Two 6205 bearings (25 × 52 × 15) sit in one housing bore and carry a farm robot's drive wheel. Something must hold their outer rings apart.

- Housing bore: 52 mm, nominal.
- Distance between the outer rings: 14 mm, equal to that between the inner rings.
- Flat faces of the rings: from about Ø46 to Ø50.
- A Ø31 sleeve turns with the shaft inside.
- Axial load: 400 N when the tyre scrubs sideways.
- The space is sealed and stays as assembled for the bearings' life.
- Quantity: 120 a year.

This is a plain ring that passes thrust from one outer ring to the other. It is turned from 11SMnPb30 bar, which cuts cleanly, and zinc plated.

The length is 14 mm, matched to the spacing of the inner rings; a difference would load the balls against each other. The outside is 51.8 mm, so it slides into the bearing bore without gripping.

The 45 mm bore lets the end faces cover the full flat of each bearing ring and leaves 7 mm all round to the turning sleeve. Thrust is no concern: 400 N over about 300 mm² of ring face is 1.3 MPa. The wall is set by the ring faces, not by strength. Edges are broken by 0.3 mm so that no burr holds a ring off square.

CAD program (CadQuery, mm):

```python
"""Outer spacer."""

import cadquery as cq

B6205 = (25, 52, 15, 33.6)
SPACER_L = 14


def sleeve(outside, bore, length, edge=0.5):
    return (
        cq.Workplane("XY")
        .circle(outside / 2)
        .circle(bore / 2)
        .extrude(length)
        .edges("%CIRCLE")
        .chamfer(edge)
    )


result = sleeve(B6205[1] - 0.2, 45, SPACER_L, 0.3)
```
